- Fixed cross rod in a walking toy. A link hangs on each end and keeps that foot level.
- Datum: x along the rod from the toy's middle, positive to the left.
- Gearbox walls, ABS: right one x -12.5 to -7.5, bore 2.97 mm, with a recess of 5.3 mm down to x = -11.4; left one x 7.5 to 12.5, bore 3.15 mm. The rod goes in from the right and must stay put.
- Body shell: slots at about x = ±16 to 18, 3.8 mm wide at the mouth and narrowing to 3.3 mm at the rod.
- Link eyes: 3.08 mm, x 30 to 38 on each side, swinging 6° each way.
- Inside each thigh a stop stands at x = ±41.
- Load: 27 N across the rod at one link when the toy's weight rests on one toe; rough handling can bring several times that.
- 100,000 a year.

The right link pulls at x = -34 on a rod that the gearbox holds from -11.4, where the recess ends. At 27 N the bending stress is 27 × 22.6/2.65 mm³ = 230 MPa. Rough play multiplies it, so I choose 23MnB4, quenched and tempered like a 10.9 bolt. Its 940 MPa leaves a factor of four; soft steel would leave less than half of that.

The bores fix the diameter at 3 mm. At 80 mm long the rod passes 2 mm beyond each link eye and ends 1 mm short of the stops in the thighs.

A collar 5 mm across and 1 mm thick, headed on at x = -12.4 to -11.4, bottoms in the recess of the right wall, so the press-in depth needs no gauge. A knurl beside it grips the 2.97 mm bore, and the plain left end slides through the wider one. Chamfers of 0.3 mm lead the ends into walls and links.

The part in FreeCAD (millimetres):

```python
"""Levelling rod, drawn along z, which is the toy's x (positive to the left). Knurled beside its collar, in the right half of the gearbox."""

import FreeCAD as App
import Part
from FreeCAD import Vector

ROD_D = 3
LEVEL_ROD_L = 80
ROD_COLLAR = 1
BOX_OUT = 12.5
ROD_POINT = 0.3
COLLAR_X = 0.1 - BOX_OUT, 0.1 - BOX_OUT + ROD_COLLAR


def rod_profile(d, length, collar=False):
    r, end = d / 2, length / 2
    step = [(r, COLLAR_X[0]), (r + ROD_COLLAR, COLLAR_X[0]), (r + ROD_COLLAR, COLLAR_X[1]), (r, COLLAR_X[1])] if collar else []
    return [(0, -end), (r - ROD_POINT, -end), (r, ROD_POINT - end), *step, (r, end - ROD_POINT), (r - ROD_POINT, end), (0, end)]


def round_part(profile):
    points = [Vector(x, 0, z) for x, z in profile]
    face = Part.Face(Part.makePolygon(points + points[:1]))
    return face.revolve(Vector(0, 0, 0), Vector(0, 0, 1), 360)


d = ROD_D
length = LEVEL_ROD_L
collar = True

result = round_part(rod_profile(d, length, collar))  # knurls are drawn plain
Part.show(result)
```
